Inside a corkscrew's handle, one part must hold both the folding worm and the folding knife in their set positions. It sits in a 2.5 mm slot between two steel plates.

From the lever pivot, x toward the tail and y toward the handle's back:
- Two fixing pins, 2.9 mm, at (35, 13) and (57, 8).
- Worm tang turning about (24, -2), with flats 2.75 mm from its centre and corners at 3.31 mm.
- Knife tang turning about (88, 10), with flats 4.0 mm from its centre and corners at 4.53 mm. Shut, its flat faces down, tilted 6°.
- A 2.5 mm pin passes through at (47.3, 10.7).
- The shut knife's edge runs from (53, 14.7) to (82, 11.6).
- Keep x above 10; a coil works there.

Aim for at least 2 N of holding force at the worm's point, 61 mm from its pin, and at the knife's, 35 mm from its own. Life is 10,000 openings, in damp. Our presses cannot pierce holes under 1.2 times the strip's thickness. Yearly need: 100,000.

One piece can press both tangs if it is pinned near its middle and has an arm toward each end. I blank it from 2.5 mm strip of 420 stainless, with the grain along its length, and temper it as a spring. The 2.95 mm pin holes are just under the 3.0 mm that can be pierced, so they are drilled in a jig.

Each arm is shaped 0.5 mm into its tang, so it is preloaded once fitted. A passing corner lifts the worm's arm 3.31 - 2.75 = 0.56 mm more, and the knife's arm 0.53 mm. To bear about 1 mm of bending, the worm's arm is some 25 mm long and 3 mm deep, freed from the bar above by a rounded slot that also lets the 2.5 mm pin through.

The pads slant slightly and lie level when bent. With its root taken as rigid, the worm's arm would strain there by 1.5 × 3 × 1.06 / 25² = 0.76%. But the root gives: of the 1.06 mm, I reckon that 0.05 mm goes in the pins' play, 0.18 mm in the part's middle, which turns about the pin at (57, 8) on a neck 4.4 mm wide, and 0.16 mm where the arm joins it. With 0.67 mm left for the arm itself, I estimate 1.5 × 3 × 0.67 / 25² = 0.48% peak strain, close to the 0.5% I allow, so the life needs a cycle test. Shut, the arm presses with some 68 N, which at the tang's corner, 1.85 mm to the side of the pin, gives 68 × 1.85 / 61 = 2.1 N at the worm's point. That is barely enough, so the arm can't be thinned to spare it strain, and the hold must be measured too.

CAD program (CadQuery, mm):

```python
"""Backspring."""

import math

import cadquery as cq

CORE_T = 2.5
FIXED_HOLE = 2.95
WORM_AT = (24, -2)
KNIFE_AT = (88, 10)
SPRING_PINS = [(35, 13), (57, 8)]
BELLY = [(74, 6.4, 45), (47, 2.1, 60)]
SHANK_W = 5.5
KNIFE_TILT = -6
KNIFE_SHUT = cq.Location((*KNIFE_AT, 0), (0, 0, 1), KNIFE_TILT)
TANG = 4.0
PRELOAD = 0.5  # each arm is drawn free, this far into the tang that it presses; its pad slants, and lies level once bent
WORM_PAD = WORM_AT[1] + SHANK_W / 2 - PRELOAD
SPRING_BAR = [(11, 8.6, 1), (11, 12.2, 1), (19.7, 15.1, 75), (43.6, 18.1, 70), (52.5, 17.2, 1)]  # flush with the steel plates' back
UNDER_KNIFE = [(-35.3, -1, 3), (-28.3, -1.6, 2.5), (-26.8, -5.1, 2.5), (-19.5, 0.1 * PRELOAD - TANG, 40), (3, 1.1 * PRELOAD - TANG, 1)]  # in the knife's frame
KNIFE_ARM = [*[(*(KNIFE_SHUT * cq.Location((x, y, 0))).toTuple()[0][:2], r) for x, y, r in UNDER_KNIFE], (90.3, 3.2, 1), (66.3, 5.15, 35)]
WORM_ARM = [BELLY[1], (33, 3.9, 4), (27.5, WORM_PAD + 0.1, 3), (20.5, WORM_PAD - 0.1, 1), (20.5, 3.2, 1), (26.4, 3.4, 3), (32.3, 7.1, 5), (43.5, 5.7, 30)]
SPRING_SLOT = [(51.2, 6.1, 2.6), (50.2, 10.2, 3), (48.2, 13.1, 1.6), (42.5, 9.2, 5), (32, 10.2, 10)]  # it clears the 2.5 mm pin
BACKSPRING = SPRING_BAR + KNIFE_ARM + WORM_ARM + SPRING_SLOT


def outline(corners):
    """The closed outline within corners (x, y, radius)."""
    points = [cq.Vector(x, y) for x, y, _ in corners]
    sketch = cq.Workplane("XY")
    for i, (_, _, r) in enumerate(corners):
        corner = points[i]
        back = (points[i - 1] - corner).normalized()
        ahead = (points[(i + 1) % len(points)] - corner).normalized()
        half = back.getAngle(ahead) / 2
        reach = r / math.tan(half)  # from the corner to where the arc meets each side
        start = corner + back * reach
        middle = corner + (back + ahead).normalized() * (r / math.sin(half) - r)
        end = corner + ahead * reach
        sketch = sketch.moveTo(start.x, start.y) if i == 0 else sketch.lineTo(start.x, start.y)
        sketch = sketch.threePointArc((middle.x, middle.y), (end.x, end.y))
    return sketch.close()


result = (
    outline(BACKSPRING)
    .pushPoints(SPRING_PINS)
    .circle(FIXED_HOLE / 2)
    .extrude(CORE_T / 2, both=True)
)
```
